In a levelling jack, a ball bearing of 20 × 52 × 28 mm holds the lifting screw. It sits in a block from below, with its outer ring flush with the block's underside, and this part keeps it there. When the jack lifts its foot, the leg, foot and screw, some 14 kg, hang from the bearing; allow double for rough ground. A foot that is stuck fast is freed by hand first. The screw's 30 mm shank passes through the middle and turns. The block has four M5 threads at ±28 mm both ways from the axis. All this slides into a post with a 74 mm square bore, which has a weld bead 1.5 mm high on one wall. Eighty are needed a year.

The load is small: 14 kg doubled is about 275 N, or 70 N a screw. A flat plate is enough, so I laser-cut it from 4 mm mild steel and zinc-plate it against damp.

The middle hole has to clear the turning shank and still catch the outer ring. At 44 mm it leaves 7 mm round the shank and overlaps the 52 mm ring by 4 mm all round. Because the ring is flush with the block, the plate needs no step and can go on either way up.

Outside it is 70 mm square with 5 mm corners. That leaves 2 mm a side in the post, enough to pass the weld bead, and still covers the heads of the M5 screws, which reach 32.3 mm from the middle.

The model, in OpenSCAD:

```openscad
// Bearing cover.

$fn = 96;

eps = 0.01;

clear_5 = 5.5;
post = 80;
post_wall = 3;
bearing_cover = 4;
jack_screw = 28;

post_bore = post - 2 * post_wall;
side = post_bore - 4;
corner_radius = 5;
bore = 44;

module rounded_square(size, r) {
    offset(r) offset(delta = -r) square(size, center = true);
}

// The leg hangs on it when it is raised.
module make_bearing_cover() {
    difference() {
        linear_extrude(bearing_cover) rounded_square(side, corner_radius);

        translate([0, 0, -eps])
            cylinder(d = bore, h = bearing_cover + 2 * eps, $fn = 180);

        for (x = [-jack_screw, jack_screw], y = [-jack_screw, jack_screw])
            translate([x, y, -eps])
                cylinder(d = clear_5, h = bearing_cover + 2 * eps);
    }
}

make_bearing_cover();
```
